- Top deck of a six-rotor aircraft's hub; it lifts off alone for service.
- Datum: hub centre, x right, y to the tail.
- Below: clamps with M2.5 threads at radii 51 and 76 mm, 10.5 mm either side of six arm lines (0°, 60° and so on from x). Speed controllers between the arms give off heat. A power board with bare solder joints lies 14 mm under the deck's centre.
- Battery on top: 106 x 44 mm, 310 g, centred at (0, 36), with a 16 mm strap round its 44 mm width.
- Flight controller: 55 mm square at (0, -36), covering what lies under it. Its leads drop just behind it, within 30 mm of the centre line.
- Canopy posts, screwed from below: M2.5 at (±6.5, ±74.5). Their steps hang past the deck's edge at y = ±79.2.
- GPS masts: M3 at (±35, 4).
- A video lead with a 6 mm plug rises at (63.5, -13).
- Load: 7.2 N from the battery in a full climb (36 N of thrust on 1.55 kg).
- 100 a year.

The load is small and bare solder joints lie close below, so the deck is 2 mm phenolic laminate: it insulates and weighs about half as much as aluminium. Routing follows the outline without a dedicated tool.

Twenty of the 24 clamp threads get screws. The controller covers two, and their opposites are left out to match. The outline is a twelve-sided figure that reaches 82 mm along each arm. Its edges at nose and tail lie at 79.0 mm, 0.2 mm inside the posts' steps.

A 60 x 21 mm window behind the controller passes the leads. Its rear edge lies at the battery's front side, so the strap turns down there and comes back through a 20 x 3 mm slot behind the pack. A 9 mm hole passes the video plug, and has a twin on the left. Two 13 x 36 mm windows over the two rear side bays let warm air rise.

The part in build123d (millimetres):

```python
"""Upper plate."""

import math
from build123d import *

ARM_ANGLES = range(0, 360, 60)
SIDES = (1, -1)
PLATE_T = 2
CLEAR = {2: 2.2, 2.5: 2.7, 3: 3.2, 4: 4.5}
CLAMP_RADII = (51, 76)
CLAMP_PITCH = 21
HUB_R, HUB_HALF = 82, 16  # the plates end this far along each arm, and this far to either side of it
WINDOW = (60, 21, 3.5)  # in the upper plate: width, depth, y of its centre
VIDEO_HOLE, VIDEO_HOLE_D = (63.5, -13), 9
POST_PITCH = 13
POST_SCREW_Y = 74.5
CONTROL_Y = -36
BATTERY = (106, 44, 32)
BATTERY_Y = 36
STRAP_W = 16
MAST_X = 35
MAST_Y = 4


def polar(angle, along, across=0, z=0):
    """The point that lies so far along a ray from the centre and so far to its left."""
    c, s = math.cos(math.radians(angle)), math.sin(math.radians(angle))
    return (along * c - across * s, along * s + across * c, z)


CLAMP_HOLES = [polar(a, r, s * CLAMP_PITCH / 2)[:2] for a in ARM_ANGLES for r in CLAMP_RADII for s in SIDES]
DECK_HOLES = [(x, y) for x, y in CLAMP_HOLES if abs(x) > 20]  # without the two that the flight controller covers, and without their opposites
POST_HOLES = [(s * POST_PITCH / 2, fore * POST_SCREW_Y) for fore in (-1, 1) for s in SIDES]


def hub_corners():
    return [polar(a, HUB_R, s * HUB_HALF)[:2] for a in ARM_ANGLES for s in (-1, 1)]


with BuildPart() as plate:
    with BuildSketch() as outline:
        Polygon(*hub_corners(), align=None)
        fillet(outline.vertices(), 2)
        with Locations(*DECK_HOLES, *POST_HOLES):
            Circle(CLEAR[2.5] / 2, mode=Mode.SUBTRACT)
        with Locations(*[(s * MAST_X, MAST_Y) for s in SIDES]):
            Circle(CLEAR[3] / 2, mode=Mode.SUBTRACT)
        with Locations((0, WINDOW[2])):
            RectangleRounded(*WINDOW[:2], 3, mode=Mode.SUBTRACT)  # battery strap and leads
        with Locations((0, BATTERY_Y + BATTERY[1] / 2 + 1.5)):
            SlotOverall(STRAP_W + 4, 3, mode=Mode.SUBTRACT)
        with Locations((0, CONTROL_Y - 4)):
            RectangleRounded(18, 44, 6, mode=Mode.SUBTRACT)
        with Locations(*[(s * VIDEO_HOLE[0], VIDEO_HOLE[1]) for s in SIDES]):
            Circle(VIDEO_HOLE_D / 2, mode=Mode.SUBTRACT)
        with Locations(*[Location(polar(a, 68), a) for a in (30, 150)]):
            RectangleRounded(13, 36, 5, mode=Mode.SUBTRACT)  # warm air rises here
    extrude(amount=PLATE_T)

result = plate.part
```
